- Joins the roll joint of a welding robot's forearm to its wrist fork. Datum: the joint's flange face, z = 0, on the forearm's axis.
- Root: hub Ø132 with a Ø80 spigot, 4 long; twelve M5 threads on Ø110 and a Ø5 dowel on the same circle, midway between two threads and in line with one of the front's square axes.
- Front: fork face at z = 272, outside Ø104, with a Ø72 bore, 8 deep. On the bore's ledge lies the plugs' rubber clamp, 5 thick, which the tube's spigot must squeeze to 4. Eight M5 threads on Ø93, 13° to either side of four square axes; a Ø5 dowel on the same circle, midway between two axes and 45° anticlockwise from the root's dowel, seen from the fork. The screws can only come from the tube's side.
- Inside: a cable bracket within Ø70 over the first 70 mm, then four plugs within Ø58 at the front.
- Loads: 820 N m bending when the elbow hits its stop, 98 N m twist.
- Light, since it hangs far out; spatter outside.
- 400 a year.

A light hollow body with a flange at each end suits A356, sand cast round a core and turned at both ends so that the root's bore and the front's spigot run true.

The outside narrows from about Ø97 behind the root flange to about Ø90, then widens to Ø104 at the fork. The core is up to about Ø82 near the root for the bracket and Ø62 at the front for the plugs. The thinnest wall is about 6.6 mm. There the section modulus is about 34,000 mm³, so 820 N m gives 24 MPa.

The front screws decide the neck's shape. Four flats, 40.5 from the axis and 38 long, let each screw be laid beside the tube and run home through an 8 mm flange. Their heads clear the flats by about 0.5 mm, and 9.5 mm of wall is left. The root flange is Ø128 and 9 thick. A dowel hole in each end clocks the wrist to the joint.

The part in build123d (millimetres):

```python
"""Forearm tube."""

import math
from functools import cache
from typing import NamedTuple
from build123d import *

FOREARM = 680  # the elbow's axis to the wrist centre, along the forearm
FIT = 0.03  # comes off the spigot, and is added to the dowels' holes
LEAD_IN = 0.5
SEAL_LEAD_IN = (2.5, 30)  # length and angle, where an O-ring enters a bore
CLEAR = {3: 3.4, 4: 4.5, 5: 5.5, 6: 6.6, 8: 9, 10: 11, 12: 13.5, 14: 15, 16: 18}
SEAT = {3: 6.5, 4: 8, 5: 10, 6: 11, 8: 15, 10: 18, 12: 20, 14: 23, 16: 28}  # counterbores
POINT = 1 / math.tan(math.radians(59))  # a drill's point over its radius


def sin(degrees):
    return math.sin(math.radians(degrees))


def cos(degrees):
    return math.cos(math.radians(degrees))


def tan(degrees):
    return math.tan(math.radians(degrees))


WAY = {sign + axis: Vector(*(float(sign + "1") * (axis == a) for a in "XYZ")) for axis in "XYZ" for sign in "+-"}
CENTRE = (0, 0)


def spot(out, level, place):
    u, v = place[:2]
    return Vector({"X": (level, u, v), "Y": (u, level, v), "Z": (u, v, level)}[out[1]])


def plane(out, level=0):
    return {"X": Plane.YZ.offset(level), "Y": Plane.XZ.offset(-level), "Z": Plane.XY.offset(level)}[out[1]]


def standing(out, level, place=CENTRE, x=None):
    """The place of a piece whose own z looks the way of that face."""
    return Plane(spot(out, level, place), x_dir=WAY[x or ("+Y" if out[1] == "X" else "+X")], z_dir=WAY[out]).location


def at_angles(diameter, angles, centre=CENTRE):
    return [(centre[0] + diameter / 2 * cos(a), centre[1] + diameter / 2 * sin(a)) for a in angles]


def circle_of(count, diameter, centre=CENTRE):
    return at_angles(diameter, [(k + 0.5) * 360 / count for k in range(count)], centre)


def both(size):
    return (-size, size)


def oblong(u0, u1, v0, v1, radius=0):
    return [(u0, v0, radius), (u1, v0, radius), (u1, v1, radius), (u0, v1, radius)]


def closed(arcs, on):
    """The face inside a chain of arcs (start, middle, end), joined by straight lines."""
    edges = []
    for (start, middle, end), following in zip(arcs, arcs[1:] + arcs[:1]):
        if (end - start).length > 1e-6:
            edges.append(Edge.make_three_point_arc(start, middle, end))
        if (following[0] - end).length > 1e-6:
            edges.append(Edge.make_line(end, following[0]))
    face = Face(Wire(edges))
    return on * (face if face.normal_at().Z > 0 else Face(Wire([e.reversed() for e in edges[::-1]])))


def outline(corners, on=Plane.XY):
    """A polygon through corners (u, v) or (u, v, radius)."""
    points, arcs = [Vector(*c[:2]) for c in corners], []
    for k, corner in enumerate(corners):
        here, radius = points[k], corner[2] if len(corner) > 2 else 0
        back, ahead = (points[k - 1] - here).normalized(), (points[(k + 1) % len(points)] - here).normalized()
        half = back.get_angle(ahead) / 2
        leg, bulge = radius * cos(half) / sin(half), radius / sin(half) - radius
        arcs.append((here + back * leg, here + (back + ahead).normalized() * bulge if radius else here, here + ahead * leg))
    return closed(arcs, on)


def stepped(start, steps, hollow=False, chamfer=LEAD_IN):
    """One side (radius, z) of a round piece from steps (diameter, to z), with its sharp edges chamfered."""
    points, sign = [], -1 if hollow else 1
    for k, (diameter, end) in enumerate(steps):
        r = diameter / 2
        for z, inward, other in ((start, 1, k - 1), (end, -1, k + 1)):
            rise = sign * (r - steps[other][0] / 2) if 0 <= other < len(steps) else math.inf
            edge = [(r - sign * chamfer, z), (r, z + inward * chamfer)][::inward]
            points += edge if rise > 1.5 * chamfer > 0 else [(r, z)]
        start = end
    return points


class Round(NamedTuple):
    """A turned shape about z: steps (diameter, to z) outside and inside, from z = start."""

    outside: list
    inside: list = ()
    start: float = 0
    chamfer: float = LEAD_IN

    @property
    def rim(self):
        return stepped(self.start, self.outside, chamfer=self.chamfer)

    @property
    def hole(self):
        return stepped(self.start, self.inside, True, self.chamfer) if self.inside else [(0, self.start), (0, self.outside[-1][1])]


def turn(shape, at=Location(), mode=Mode.ADD):
    """Revolves a Round, or a section of (radius, z) corners, about the z of at."""
    corners = shape.rim + shape.hole[::-1] if isinstance(shape, Round) else shape
    revolve(at * outline(corners, Plane.XZ), Axis(Plane(at).origin, Plane(at).z_dir), mode=mode)


class Holes(NamedTuple):
    """Like holes from the face that a screw's head or the mating piece bears on; seat (diameter, height) is sunk above it."""

    out: str
    level: float
    places: list
    d: float
    depth: float
    pitch: float = 0
    blind: bool = False
    seat: tuple = ()

    @property
    def drill(self):
        return round(self.d - self.pitch + 0.01, 1)

    @property
    def drilled(self):
        return self.depth + 3 * self.pitch * self.blind

    def tools(self):
        rim = [(self.seat[0] / 2, self.seat[1]), (self.seat[0] / 2, 0)] if self.seat else []
        rim += [(self.d / 2, 0), (self.d / 2, -self.depth)]
        if self.pitch and self.blind:
            rim += [(self.drill / 2, -self.depth), (self.drill / 2, -self.drilled)]
        tip = -self.drilled - self.drill / 2 * POINT * self.blind
        tool = Solid.revolve(outline([(0, rim[0][1]), *rim, (0, tip)], Plane.XZ), 360, Axis.Z)
        return [standing(self.out, self.level, place) * tool for place in self.places]


class Bore(NamedTuple):
    """A stepped bore: steps (diameter, depth) under its face, each with a lead-in."""

    out: str
    level: float
    place: tuple
    steps: list
    sealed: bool = False  # an O-ring enters the last step

    def lead_in(self, k):
        return SEAL_LEAD_IN if self.sealed and k == len(self.steps) - 1 else (LEAD_IN, 45)

    def tools(self):
        rim, top = [], 0
        for k, (diameter, depth) in enumerate(self.steps):
            length, angle = self.lead_in(k)
            rim += [(diameter / 2 + length * tan(angle), -top), (diameter / 2, -top - length), (diameter / 2, -depth)]
            top = depth
        return [standing(self.out, self.level, self.place) * Solid.revolve(outline([(0, 0), *rim, (0, -top)], Plane.XZ), 360, Axis.Z)]


class Flat(NamedTuple):
    """A face milled down to level: all that stands up to height over shape (a face in the XY plane) goes."""

    out: str
    level: float
    shape: Face
    height: float

    def tools(self):
        return [Solid.extrude(plane(self.out, self.level) * self.shape, WAY[self.out] * self.height)]


def clearance(out, level, places, m, depth, sunk=0, seat=None):
    return Holes(out, level, places, CLEAR[m], depth, seat=(seat or SEAT[m], sunk) if sunk else ())


def machine(*features, at=Location()):
    for feature in features:
        add([at * tool for tool in feature.tools()], mode=Mode.SUBTRACT)


HUB_FRONT, FORK_NECK = 168, -240  # the tube's two ends, from the elbow's axis and from the wrist centre
TUBE = FOREARM + FORK_NECK - HUB_FRONT
TUBE_FLANGE_D, TUBE_FLANGE_T, TUBE_ROOT_D, TUBE_WAIST_D, NECK_D = 128, 9, 97, 89, 104
HUB_SPIGOT, NECK_SPIGOT, SPIGOT = 80, 72, 4
NECK_FLANGE_T, NECK_FLAT, NECK_FLAT_LENGTH = 8, 40.5, 38
ROOT_CIRCLE, NECK_CIRCLE, NECK_ANGLES = 110, 93, [a + b for a in (0, 90, 180, 270) for b in both(13)]
TUBE_ROOT_HOLES = clearance("+Z", TUBE_FLANGE_T, circle_of(12, ROOT_CIRCLE), 5, TUBE_FLANGE_T)
TUBE_NECK_HOLES = clearance("-Z", TUBE - NECK_FLANGE_T, at_angles(NECK_CIRCLE, NECK_ANGLES), 5, NECK_FLANGE_T)
TUBE_DOWEL, TUBE_DOWEL_IN = (5, 14), 5  # one clocks each end
TUBE_DOWEL_HOLES = [Holes(out, level, at_angles(circle, [angle]), TUBE_DOWEL[0] + FIT, TUBE_DOWEL_IN + 1, blind=True)
                    for out, level, circle, angle in (("-Z", 0, ROOT_CIRCLE, 0), ("+Z", TUBE, NECK_CIRCLE, 45))]
TUBE_FLATS = [Flat(out, sum(WAY[out]) * NECK_FLAT, outline(oblong(-48, 48, TUBE - NECK_FLANGE_T - NECK_FLAT_LENGTH, TUBE - NECK_FLANGE_T, 8)), 12)
              for out in ("+X", "+Y", "-X", "-Y")]
TUBE_ROOT_TURNED = [(TUBE_ROOT_D / 2 + 1.5, TUBE_FLANGE_T), (TUBE_FLANGE_D / 2 - 3, TUBE_FLANGE_T), (TUBE_FLANGE_D / 2, TUBE_FLANGE_T - 4), (TUBE_FLANGE_D / 2, LEAD_IN),
                    (TUBE_FLANGE_D / 2 - LEAD_IN, 0)]
TUBE_ROOT_BORE = Bore("-Z", 0, CENTRE, [(HUB_SPIGOT, SPIGOT + 1)])
TUBE_NECK_TURNED = [((NECK_SPIGOT - FIT) / 2 - LEAD_IN, TUBE + SPIGOT), ((NECK_SPIGOT - FIT) / 2, TUBE + SPIGOT - LEAD_IN), ((NECK_SPIGOT - FIT) / 2, TUBE), (NECK_D / 2 + 2, TUBE)]


@cache
def tube_skin():
    flange, neck = TUBE_FLANGE_D / 2 + 2, NECK_D / 2
    with BuildPart() as skin:
        turn([(0, -6.5), (flange, -1.5), (flange, TUBE_FLANGE_T + 1.5), (TUBE_ROOT_D / 2, TUBE_FLANGE_T + 3, 2), (TUBE_WAIST_D / 2, 180, 500), (neck, TUBE - 22, 150),
              (neck, TUBE + 1.5),
              (NECK_SPIGOT / 2 + 2, TUBE + 3, 2), (NECK_SPIGOT / 2 + 2, TUBE + SPIGOT + 2), (0, TUBE + SPIGOT + 5)])
    return skin.part


@cache
def tube_cores():
    with BuildPart() as core:
        turn([(0, -41), (37, -40), (37, 16), (41, 26, 20), (38, 180, 100), (31, 215, 60), (31, TUBE + 40), (0, TUBE + 41)])
    return [core.part]


with BuildPart() as tube:
    add(tube_skin())
    add(tube_cores(), mode=Mode.SUBTRACT)
    turn([*TUBE_ROOT_TURNED, (0, 0), (0, -6), (70, -6), (70, TUBE_FLANGE_T + 5), (TUBE_ROOT_TURNED[0][0], TUBE_FLANGE_T + 5)], mode=Mode.SUBTRACT)
    turn([(0, TUBE + SPIGOT), *TUBE_NECK_TURNED, (NECK_D / 2 + 2, TUBE + 10), (0, TUBE + 10)], mode=Mode.SUBTRACT)
    machine(TUBE_ROOT_BORE, *TUBE_FLATS, TUBE_ROOT_HOLES, TUBE_NECK_HOLES, *TUBE_DOWEL_HOLES)

result = tube.part
```
